Three upright rods guide the lifting carriage of a warehouse robot and also tie its lower and upper frame plates together. Design one rod.

- The plates' facing surfaces are 175 mm apart. The lower plate is 6.35 mm thick and the upper 4.76 mm. Each has a reamed 12 mm hole on the rod's axis.
- An M6 screw with a 3 mm thick washer clamps each end from outside the plate. The screws are 16 mm long.
- The carriage slides on a plain bronze bushing, 70 mm long with a 16.04 mm bore, over 80 mm of stroke.
- Worst load on one rod, with the robot braking under an off-centre load: a tilting couple of 15 N·m and a side force of 50 N.
- A little warehouse dust gets in, and the bushings run without oil.
- Yearly need: 1,200.

A bronze bushing running dry wants a hard, smooth surface, so I start from 16 mm hardened and ground shafting and leave its running length untouched. Only the ends are turned.

The body is 175 mm between shoulders and so sets the distance between the plates. At each end an 11.96 mm spigot enters the 12 mm hole. It is 4 mm long, shorter than the thinner plate, so the washer presses the plate against the shoulder and not against the spigot.

The M6 threads are 17 mm deep. The screws enter them by 10.6 mm at the bottom and 12.2 mm at the top, so neither runs out of thread.

Even if the full couple and the side force's 2.2 N·m add up, the stress is 17,200/402 = 43 MPa, which is low for this steel. Chamfers of 0.5 mm lead the spigots into the holes and the body into its bushing.

CAD program (FreeCAD, mm):

```python
"""Guide rod."""

import FreeCAD as App
import Part
from FreeCAD import Vector

LEAD_IN = 0.5
PITCH = {3: 0.5, 4: 0.7, 5: 0.8, 6: 1, 8: 1.25, 10: 1.5}
UPRIGHT_H = 175
ROD_D = 16
SPIGOT_D = 12
SPIGOT_L = 4
PILLAR_THREAD = 17
UP = Vector(0, 0, 1)
DOWN = Vector(0, 0, -1)


def tapped(shape, point, d, depth, direction):
    """Blind threads, drilled three pitches deeper."""
    thread = Part.makeCylinder(d / 2, depth, point, direction)
    drill = Part.makeCylinder(round(d - PITCH[d], 1) / 2, depth + 3 * PITCH[d], point, direction)
    return shape.cut(thread).cut(drill)


def turned(*profile):
    """Revolves (radius, z) corners about z."""
    points = [Vector(x, 0, z) for x, z in profile]
    section = Part.Face(Part.makePolygon(points + points[:1]))
    return section.revolve(Vector(0, 0, 0), UP, 360)


d = ROD_D
length = UPRIGHT_H

r, spigot, c = d / 2, SPIGOT_D / 2 - 0.02, LEAD_IN
end = [(0, -SPIGOT_L), (spigot - c, -SPIGOT_L), (spigot, c - SPIGOT_L), (spigot, 0), (r - c, 0), (r, c)]
bar = turned(*end, *((x, length - z) for x, z in reversed(end)))
bar = tapped(bar, Vector(0, 0, length + SPIGOT_L), 6, PILLAR_THREAD, DOWN)
bar = tapped(bar, Vector(0, 0, -SPIGOT_L), 6, PILLAR_THREAD, UP)

result = bar
Part.show(result)
```
